Four folding arms carry the rotors of a heavy-lift drone. Design the fitting between an arm's tube and its hinge; one piece should serve all four corners.

- Datum: the middle of the hinge, x outward, z along the pins.
- Knuckle on the frame: 52 mm high with its bush flanges, 13 mm radius round the hinge pin.
- Two 12 mm hardened pins, parallel to z, at y = ±26 mm. One is the hinge; a lock lever grips the other. Which is which changes from side to side.
- Stop screws on the frame meet the fitting at x = 14 mm.
- Tube: carbon, 50 mm outside, 46 mm inside. It slopes 11.3° down from x on front arms and 11.3° up on rear ones.
- A harness passes from the hinge into the tube.
- A 6.5 mm round sensor faces the lever from x = 26 mm.
- Worst load: 458 N m, bending the arm upward.
- 80,000 a year, outdoors.

The same bend is needed downward in front and upward behind. If the fitting is symmetrical from side to side, turning it over gives the other slope, and either pin can be the hinge. One forging die then makes all 80,000.

I forge 7075-T6 with the parting on that plane of symmetry, then bore the socket, mill the fork and ream the pin holes in line. The fork's gap is 52.2 mm, which leaves 0.2 mm over the knuckle. Its cheeks are about 6 mm thick at the pins. 458 N m over the 58 mm between them is 7.9 kN; if the hinge pin took it alone, its holes would bear 109 MPa.

The tube is bonded 82 mm deep in a 50.1 mm bore. The wall is 4.5 mm over the outer 30 mm and about 3 mm behind that; it thins to 2 mm where the tube ends, on the side toward which the tube bends. Without the tube's help, 458 N m would stress the 3 mm wall to 74 MPa, which 7075-T6 bears easily. An M5 cross bolt, with head and nut in shallow wells, backs up the bond. Behind the fork the passage opens from 32 to 46 mm, so the harness meets no step at the tube. A cross hole of 6.6 mm takes the sensor from either side.

CAD program (FreeCAD, mm):

```python
"""Arm root. A socket for the tube, with a fork in which the hinge pin and the lock pin lie flush. It droops at the front; turned over, it rises at the rear.
The origin is the middle of the hinge, but x runs along the tube here, so the pins lean 11.3 degrees from z."""

import math
import FreeCAD as App
import Part
from FreeCAD import Vector

X, Y, Z = Vector(1, 0, 0), Vector(0, 1, 0), Vector(0, 0, 1)
SIDES = (1, -1)
CLEAR = {3: 3.4, 4: 4.5, 5: 5.5, 6: 6.6, 8: 9}  # clearance holes, ISO 273
LEAD_IN = 0.5
PRESS = 0.02
FORGE_DRAFT = 3
FORGE_LEAN = math.tan(math.radians(FORGE_DRAFT))
KINK = 11.3
PIN_Y, PIN_D, KNUCKLE_R, STOP_X = 26, 12, 13, 14
FORK_W = 78
FORK_H = 67
FORK_GAP = 52.2
ROOT_BORE = 32
LOCK_SENSOR = (26, 0.5 - FORK_W / 2, 0)
SENSOR_D = 6.5
SLEEVE_D, SOCKET_X, COLLAR_X, ROOT_END, ROOT_BOLT_X = 59, 45, 97, 127, 112
ROOT = [(-KNUCKLE_R, 1, 32, FORK_H / 2, 7), (-5, 1, FORK_W / 2, FORK_H / 2, 7), (STOP_X + 3, 1, FORK_W / 2, FORK_H / 2, 7), (SOCKET_X - 3, 0.4, 35, 30.5, 18), (72, 0, 28, 28, 26), (COLLAR_X + 3, 0, 28, 28, 26)]
ROOT_LUG, ROOT_LUG_HALF, ROOT_GRIP, ROOT_WELL = (11, 10), 33, 58, 13
TUBE_D, TUBE_WALL, BOND = 50, 2, 0.1


def outline(corners):
    """A closed wire through corners (point, radius)."""
    points, ends = [c[0] for c in corners], []
    for k, (here, radius) in enumerate(corners):
        if not radius:
            ends.append((here,))
            continue
        back = (points[k - 1] - here).normalize()
        on = (points[(k + 1) % len(points)] - here).normalize()
        half = math.acos(max(-1, back.dot(on))) / 2
        run = radius / math.tan(half)
        middle = (back + on).normalize() * (radius / math.sin(half) - radius)
        ends.append((here + back * run, here + middle, here + on * run))
    edges = []
    for this, following in zip(ends, ends[1:] + ends[:1]):
        if len(this) > 1:
            edges.append(Part.Arc(*this).toShape())
        if (this[-1] - following[0]).Length > 1e-6:
            edges.append(Part.LineSegment(this[-1], following[0]).toShape())
    return Part.Wire(edges)


def turned(profile):
    """Revolves a profile (x, radius) about the x axis."""
    points = [Vector(x, r, 0) for x, r in profile]
    return Part.Face(Part.makePolygon(points + points[:1])).revolve(Vector(0, 0, 0), X, 360)


def cross_hole(middle, way, d, length):
    return Part.makeCylinder(d / 2, length, middle - way * (length / 2), way)


ROOT_INSIDE = [((TUBE_D + BOND) / 2 + LEAD_IN, ROOT_END), ((TUBE_D + BOND) / 2, ROOT_END - LEAD_IN), ((TUBE_D + BOND) / 2, SOCKET_X), (TUBE_D / 2 - TUBE_WALL, SOCKET_X),
               (ROOT_BORE / 2, SOCKET_X - 24)]
FORK = App.Rotation(Y, -KINK)  # the hinge's frame in the arm's


def root_forging():
    """The arm root as it leaves the dies, which part on its plane of symmetry."""
    sections = []
    for x, tilt, wide, high, radius in ROOT:
        flank = high - wide * FORGE_LEAN
        corners = [(0, -high, 0), (wide, -flank, radius), (wide, flank, radius), (0, high, 0), (-wide, flank, radius), (-wide, -flank, radius)]
        turn = App.Rotation(Y, -KINK * tilt)
        sections.append(outline([(turn.multVec(Vector(x, y, z)), r) for y, z, r in corners]))
    body = Part.makeLoft(sections, True, True)
    collar = turned([(COLLAR_X - 30, 0), (ROOT_END, 0), (ROOT_END, SLEEVE_D / 2), (COLLAR_X, SLEEVE_D / 2)])

    sections = []
    for y in (-ROOT_LUG_HALF, 0, ROOT_LUG_HALF):
        inward = abs(y) * FORGE_LEAN
        a, b = ROOT_LUG[0] - inward, ROOT_LUG[1] - inward
        sections.append(outline([(Vector(ROOT_BOLT_X + i * a, y, j * b), 5 - inward) for i, j in ((-1, -1), (1, -1), (1, 1), (-1, 1))]))
    lug = Part.makeLoft(sections, True, True)

    forging = body.fuse(collar).removeSplitter().fuse(lug).removeSplitter()
    for side in SIDES:
        forging = forging.cut(Part.makeCone(ROOT_WELL / 2, ROOT_WELL / 2 + 2 * FORGE_LEAN * 6, 6, Vector(ROOT_BOLT_X, side * ROOT_GRIP / 2, 0), Y * side))
    return forging


root = root_forging()
root = root.cut(turned([(x, r) for r, x in [(0, 0), (0, ROOT_END), *ROOT_INSIDE, (ROOT_BORE / 2, 0)]]))
gap = Part.makeBox(50 + STOP_X, FORK_W + 2, FORK_GAP, Vector(-50, -FORK_W / 2 - 1, -FORK_GAP / 2))
root = root.cut(gap.transformed(App.Placement(Vector(0, 0, 0), FORK).toMatrix()))
for side in SIDES:
    root = root.cut(cross_hole(Vector(0, side * PIN_Y, 0), FORK.multVec(Z), PIN_D - PRESS, FORK_H + 2))
root = root.cut(cross_hole(Vector(ROOT_BOLT_X, 0, 0), Y, CLEAR[5], FORK_W))
root = root.cut(cross_hole(FORK.multVec(Vector(LOCK_SENSOR[0], 0, 0)), Y, SENSOR_D + BOND, FORK_W))

result = root.removeSplitter()
Part.show(result)
```
